Loads of up to 10 kg, pushed with 400 N, bolt to this top piece of a linear slide with M4 screws. Zero is the top of the moving block that carries it: 37.4 mm wide and 48.7 long, with M3 threads on a 28 mm square and two 3 mm pins standing 4.8 high at ±14 across, all centred 20.25 mm from the block's rear end. The block moves in a channel whose opening is 40.6 wide and whose walls, 76.2 over the outside, rise to 2 mm. Long load plates must pass over a motor that reaches 16.2 mm. A thin steel cover band, 50 mm wide, lies on the walls and must run over this piece, beneath the load. Indoor use; 300 a year.

The band has to pass between piece and load, so the load sits on two ears with a 52.8 mm way between them. Ramps at both ends of the 8 mm deck ease the band's bend.

A tongue 37.4 wide and 3 high passes the opening, and the ears' undersides run 1 mm above the walls. Each ear has a pad at 17.5 mm, so a plate clears the motor by 1.3. The pads have one M4 each; four more M4 at 11.5 mm take brackets that fit beside the pads.

Outside the tongue the deck is 4.75 mm thick over the 42.5 mm between its ramps. With 50 N on each ear at 11.5 mm, 575 / 160 = 3.6 MPa. The 400 N push puts 200 N on top of each pad, 12.1 mm above the middle of that thickness, and twists the same section: 2420 / 300 = 8 MPa of shear. Both are far below yield. I mill it from 6061-T6 and anodise it: outline and tongue from below, the rest from above. Four M3 heads are sunk 5 mm, out of the band's way.

The part in CadQuery (millimetres):

```python
"""Carriage. The origin lies in the middle of the tongue's underside."""

import cadquery as cq

FOUR_WAYS = [(1, 1), (1, -1), (-1, 1), (-1, -1)]
M2, M2_5, M3, M4 = 2, 2.5, 3, 4
CLEARANCE = {M2: 2.2, M2_5: 2.9, M3: 3.4, M4: 4.5}
COUNTERBORE = {M2: 4.2, M3: 6, M4: 8}
MOUTH = 0.3  # lead-in of tapped holes
DOWEL_D = 3
DOWEL_FREE = DOWEL_D + 0.02
BLOCK_W = 37.4
CARRIAGE_L, CARRIAGE_W, DECK_W, DECK_T, TONGUE_H = 48.5, 75.5, 52.8, 8, 3
RAMP_L, RAMP_H, DECK_R = 3, 1.8, 1.5  # the cover band rides over these ramps
FLUTES, FLUTE_D = [(2.9, 0.25), (6.8, 0.25), (14, 0.6), (22.5, 0.25)], 6  # place and depth of the shallow lengthwise reliefs in the deck
EAR_H, EAR_R, LAND_L, LAND_H = 11.5, 3, 3.5, 0.5
BOSS_L, BOSS_R = 18.6, 2
BOSS_TOP = 17.5  # a load plate passes over a NEMA 23 motor
EAR_HOLE_X, EAR_HOLE_Y, BOSS_HOLE_Y = 15, 32, 30.2
DECK_OFFSET, DECK_SQUARE, DECK_CBORE, DECK_DOWEL_MOUTH = 4, 28, 5, 1.2
DECK_SCREWS = [(DECK_OFFSET + i * DECK_SQUARE / 2, j * DECK_SQUARE / 2) for i, j in FOUR_WAYS]
DECK_DOWELS = [(DECK_OFFSET, j * DECK_SQUARE / 2) for j in (1, -1)]
ON_FLOOR = (True, True, False)


def level(z):
    """A level workplane at height z."""
    return cq.Workplane("XY", origin=(0, 0, z))


def deck_trough():
    """The way between the ears, over the deck and down its ramps."""
    crest, end, low = CARRIAGE_L / 2 - RAMP_L, CARRIAGE_L / 2 + RAMP_L, DECK_T - 2 * RAMP_H
    return (
        cq.Workplane("XZ")
        .polyline([(-end, low), (-crest, DECK_T), (crest, DECK_T), (end, low), (end, BOSS_TOP + 1), (-end, BOSS_TOP + 1)])
        .close()
        .extrude(DECK_W / 2, both=True)
        .edges()
        .filter(lambda edge: edge.Center().z < DECK_T + 0.1 and abs(edge.Center().y) > DECK_W / 4)
        .fillet(DECK_R)
    )


ear_w, ear_y = (CARRIAGE_W - DECK_W) / 2, (CARRIAGE_W + DECK_W) / 4

bosses = (
    level(EAR_H)
    .pushPoints([(0, ear_y), (0, -ear_y)])
    .rect(BOSS_L, ear_w)
    .extrude(BOSS_TOP - EAR_H)
    .edges("|Z")
    .fillet(BOSS_R)
)
part = (
    level(TONGUE_H)
    .rect(CARRIAGE_L, CARRIAGE_W)
    .extrude(EAR_H + LAND_H - TONGUE_H)
    .edges("|Z")
    .fillet(EAR_R)
    .union(cq.Workplane("XY").box(CARRIAGE_L, BLOCK_W, TONGUE_H, centered=ON_FLOOR))
    .cut(level(EAR_H).box(CARRIAGE_L - 2 * LAND_L, CARRIAGE_W, LAND_H, centered=ON_FLOOR))
    .union(bosses)
    .cut(deck_trough())
)

for y, depth in FLUTES:
    for side in (1, -1):
        flute = (
            cq.Workplane("YZ")
            .center(side * y, DECK_T - depth + FLUTE_D / 2)
            .circle(FLUTE_D / 2)
            .extrude(CARRIAGE_L / 2, both=True)
        )
        part = part.cut(flute)

result = (
    part
    .copyWorkplane(level(DECK_T))
    .pushPoints(DECK_SCREWS)
    .cboreHole(CLEARANCE[M3], COUNTERBORE[M3], DECK_CBORE)
    .copyWorkplane(level(DECK_T))
    .pushPoints(DECK_DOWELS)
    .cskHole(DOWEL_FREE, DOWEL_FREE + 2 * DECK_DOWEL_MOUTH, 90)
    # tapped right through the ears
    .copyWorkplane(level(BOSS_TOP))
    .pushPoints([(0, j * BOSS_HOLE_Y) for j in (1, -1)])
    .cskHole(M4, M4 + 2 * MOUTH, 90)
    .copyWorkplane(level(EAR_H))
    .pushPoints([(i * EAR_HOLE_X, j * EAR_HOLE_Y) for i, j in FOUR_WAYS])
    .cskHole(M4, M4 + 2 * MOUTH, 90)
)
```
